A steel rail runs along the top of a row of eight battery cells and keeps them from lifting. Design the cushion between the two. It must touch every cell although their heights differ slightly, and it stays in place for the battery's life.

The gap between cell tops and rail is 2 mm. The rail's underside is flat over 56 mm of width and 595 mm of length. The cells are 71.7 mm thick and stand at 74.2 mm pitch. In the middle of each is a safety vent, 30 mm long in the row's direction and 18 mm wide. The rail has a window of 38 × 22 mm over each one, and hot gas must pass freely. The poles start 53 mm either side of the centreline.

The cushion is fixed to the rail before the rail goes in. Two per battery, 2,000 a year.

Soft foam 3 mm thick is squeezed to 2 mm in the gap. That 1 mm of squeeze keeps it in contact with cells that are a little lower than their neighbours, and stops them from rattling.

One strip of 42 × 590 mm serves the whole row, so there is a single piece to place. It is self-adhesive and is stuck to the rail on the bench. At 42 mm wide it lies within the rail's flat and ends 32 mm short of the poles.

Eight windows of 38 × 22 mm match those in the rail, so no foam hangs into the gas path. They leave 10 mm of foam on either side of each vent. Between windows there are 36 mm, which bridge the joint between two cells and bear about 17 mm on each.

The strip and its windows are cut in one stroke on a steel-rule die, a cheap tool that suits 2,000 pieces a year.

The model, in CadQuery:

```python
"""Rail pad."""

import cadquery as cq

SLAB_CORNER = 2  # of pads, liners and boards
CELL_T = 71.7
VENT_WINDOW = (38, 22)
ROW = 8
SEPARATOR = (175, 204, 0.5)
CELL_PAD, PAD_SQUEEZE = (170, 200, 3), 1  # microcellular polyurethane, 100 kPa when squeezed by a quarter
CELL_GAP = SEPARATOR[2] + CELL_PAD[2] - PAD_SQUEEZE
CELL_PITCH = CELL_T + CELL_GAP
RAIL_PAD = (42, 590, 3)  # soft foam


def slab(long, wide, thick, corner=SLAB_CORNER):
    return (
        cq.Workplane("XY")
        .box(long, wide, thick, centered=(True, True, False))
        .edges("|Z")
        .fillet(corner)
    )


pad = (
    slab(*RAIL_PAD)
    .faces(">Z")
    .workplane()
    .rarray(1, CELL_PITCH, 1, ROW)
    .slot2D(*VENT_WINDOW, angle=90)
    .cutThruAll()
)

result = pad
```
